A drone's upper plate has an octagonal opening, 180 mm across, over its electronics, and this cover closes it while giving at least 20 mm of extra headroom. From the opening's centre, four M3 fixings stand at x ±40, y ±106 mm, each with a 6 mm collar round the screw, whose 9 mm rim, 1.1 mm above the plate, holds the cover down, and which must not be gripped sideways when the cover grows in the sun; a deck lies 44 mm above the plate, on 5 mm posts at x ±64 and ±100, y ±142 mm. It carries no load beyond knocks in handling, works outdoors in strong sun and dust, and 200 are needed a year, too few for a hardened mould.

The cover needs height, a rim that laps the plate and sunlight resistance, but almost no strength. I vacuum form it from 1 mm ASA, which stands up to UV, over a simple raised tool.

The crown is an octagon 198 mm across and 26 mm high, so there is 25 mm of room inside. Its walls draft 5° to come off the tool. Outside radii are 4 mm at the top and 1.5 mm at the foot, so the sheet isn't drawn over sharp edges.

The flange measures 210 x 226 mm. It laps the plate by 15 mm in x, and by 23 mm in y, where the screws need the width. It ends well inside the posts.

The holes are 7.4 mm, which leaves 0.7 mm round each collar. A screw lies 113 mm from the centre. In strong sun a black cover can reach 80 °C, 60 K above a 20 °C workshop, and then grows 113 × 95e-6 × 60 K = 0.64 mm there, ignoring the plate's own growth. Holes of 6.6 mm would leave only 0.3 mm, which ASA uses up after 28 K; they would be 0.34 mm short and grip the collars. The collars' 9 mm rims lap the 7.4 mm holes by 0.8 mm, and still by 0.1 mm where a hole lies hard against its collar. It still needs a test in strong sun.

CAD program (CadQuery, mm):

```python
"""Hatch cover."""

import math
import cadquery as cq

COVER_STANDOFFS = [(x, y) for x in (-40, 40) for y in (-106, 106)]
COVER_W, COVER_SIDE, COVER_H, COVER_CORNER_R = 198, 115, 26, 12
COVER_T, COVER_DRAFT, COVER_TOP_R, COVER_FOOT_R = 1, 5, 4, 1.5
FLANGE_L, FLANGE_W, FLANGE_SIDE, FLANGE_R = 210, 226, 120, 10
COVER_HOLE = 7.4  # room for the cover to grow over 60 K in strong sun


def tan(degrees):
    return math.tan(math.radians(degrees))


def octagon(length, width, side, radius):
    """A rectangle with corners cut at 45 degrees; side is what is left of its two ends."""
    return (
        cq.Sketch()
        .rect(length, width)
        .vertices()
        .chamfer((width - side) / 2)
        .reset()
        .vertices()
        .fillet(radius)
        .reset()
    )


def cover_dome(inset, plinth):
    """The cover's crown, set in from its outside, on a plinth that ends at the flange."""
    width, height = COVER_W - 2 * inset, COVER_H - inset
    foot = COVER_T - inset
    sections = []
    for z in (foot, height):
        lean = (z - COVER_T) * tan(COVER_DRAFT)
        section = octagon(
            width - 2 * lean,
            width - 2 * lean,
            COVER_SIDE - 2 * (inset + lean) * tan(22.5),
            COVER_CORNER_R - inset - lean,
        )
        sections.append(section.moved(cq.Location(cq.Vector(0, 0, z))))
    base = cq.Workplane("XY", origin=(0, 0, foot - plinth)).box(
        FLANGE_L + 2 * plinth, FLANGE_W + 2 * plinth, plinth, centered=(True, True, False)
    )
    dome = (
        cq.Workplane("XY")
        .placeSketch(*sections)
        .loft(ruled=True)
        .faces(">Z")
        .edges()
        .fillet(COVER_TOP_R - inset)
        .union(base)
    )
    level = dome.faces("|Z").faces(">Z[-2]").val()
    return dome.newObject(level.innerWires()[0].Edges()).fillet(COVER_FOOT_R + inset)


def flange_outline():
    return octagon(FLANGE_L, FLANGE_W, FLANGE_SIDE, FLANGE_R)


cover = (
    cq.Workplane("XY")
    .placeSketch(flange_outline())
    .extrude(2 * COVER_H)
    .intersect(cover_dome(0, 5))
    .cut(cover_dome(COVER_T, 10))
    .pushPoints(COVER_STANDOFFS)
    .circle(COVER_HOLE / 2)
    .cutBlind(COVER_T)
)

result = cover
```
